We need 1,600 shafts a year for a small motor that drives a propeller directly and gets knocked in crashes. Heights are from the top face of the upper bearing. Both bearings have 4 mm bores and are 4 mm wide; the lower one's underside is at −14 mm. Its inner ring must be free to slide, since a rubber ring, washer and shim, 1.8 mm together, preload it from below by up to 43 N against an M2.5 screw in the shaft. The rotor's hub has a 5 mm H6 bore from 1.3 to 8.8 mm and must not slip at 0.15 N·m. Above it the propeller, with a 5 mm bore, is clamped by an M5 nut that seats about 17.6 mm up. The upper bearing's inner ring is 5.6 mm across; nothing that turns may rub its shield.

A shaft this thin bends in crashes, so it is hardened: stainless 420, turned, then ground where it fits something.

The journal is ground to 3.99 mm. It slides in both bearings, which lets the preload work and lets the rotor come off by hand. Above it, a 5.6 mm step 0.3 mm high rests on the inner ring only and keeps the rest off the shield.

A 7 mm collar follows. The M5 nut clamps propeller and hub down against it, so that pull never reaches the bearings. The hub's seat is 5.02 mm, an interference of about 0.01 to 0.02 mm, and the shaft then drops to 5 mm for the propeller.

The shaft is bored 2.05 mm right through. That takes out a quarter of the journal's section but only 7% of its bending strength, (2.05/3.99)⁴. The same bore is the tapping hole for the M2.5 screw, threaded 6 mm deep.

CAD program (CadQuery, mm):

```python
"""Motor shaft, upright along Z; the upper bearing's top face, from which the brief measures, is at z = 17. Hollow. Journal for both bearings, a shoulder for the upper inner ring, a collar that bears the propeller nut's pull, press seat for the rotor's hub, M5 end; tapped M2.5 from below."""

import cadquery as cq

EDGE = 0.2
BEARING_ID = 4
BEARING_W = 4
RACE_D = 5.6
JOURNAL_D = BEARING_ID - 0.01  # ground to +-0.002: it slides in any 684 bore, so that the preload can move the inner rings
LOWER_BEARING, UPPER_BEARING = 3, 13
TUBE_TOP = UPPER_BEARING + BEARING_W
COLLAR_D, COLLAR_Z = 7, TUBE_TOP + 0.3
PRESS = 0.02
BOSS_Z = 18.3
SEAT_Z = 25.8
SHAFT_D = 5
SHAFT_TOP = 41
SHAFT_BORE = 2.05
TIP_CHAMFER = 0.5
END_SCREW_D = 2.5
END_THREAD = 6
SHIM_T = 0.4
WASHER_T = 0.3
CORD_SQUEEZED = 1.1
SHAFT_FOOT = LOWER_BEARING - SHIM_T - WASHER_T - CORD_SQUEEZED


def section(points):
    """Half a turned piece, from (radius, height) corners, ready to revolve about Z."""
    return cq.Workplane("XZ").polyline(points).close()


journal, race, collar, seat, shank = JOURNAL_D / 2, RACE_D / 2, COLLAR_D / 2, (SHAFT_D + PRESS) / 2, SHAFT_D / 2
shaft = (
    section([(0, SHAFT_FOOT), (journal - EDGE, SHAFT_FOOT), (journal, SHAFT_FOOT + EDGE), (journal, TUBE_TOP), (race, TUBE_TOP), (race, COLLAR_Z), (collar, COLLAR_Z), (collar, BOSS_Z),
             (seat, BOSS_Z), (seat, SEAT_Z - TIP_CHAMFER), (shank, SEAT_Z), (shank, SHAFT_TOP - TIP_CHAMFER), (shank - TIP_CHAMFER, SHAFT_TOP), (0, SHAFT_TOP)])
    .revolve(360, (0, 0, 0), (0, 1, 0))
    .cut(cq.Workplane("XY").circle(SHAFT_BORE / 2).extrude(SHAFT_TOP))
    .cut(cq.Workplane("XY").circle(END_SCREW_D / 2).extrude(SHAFT_FOOT + END_THREAD))
)

result = shaft
```
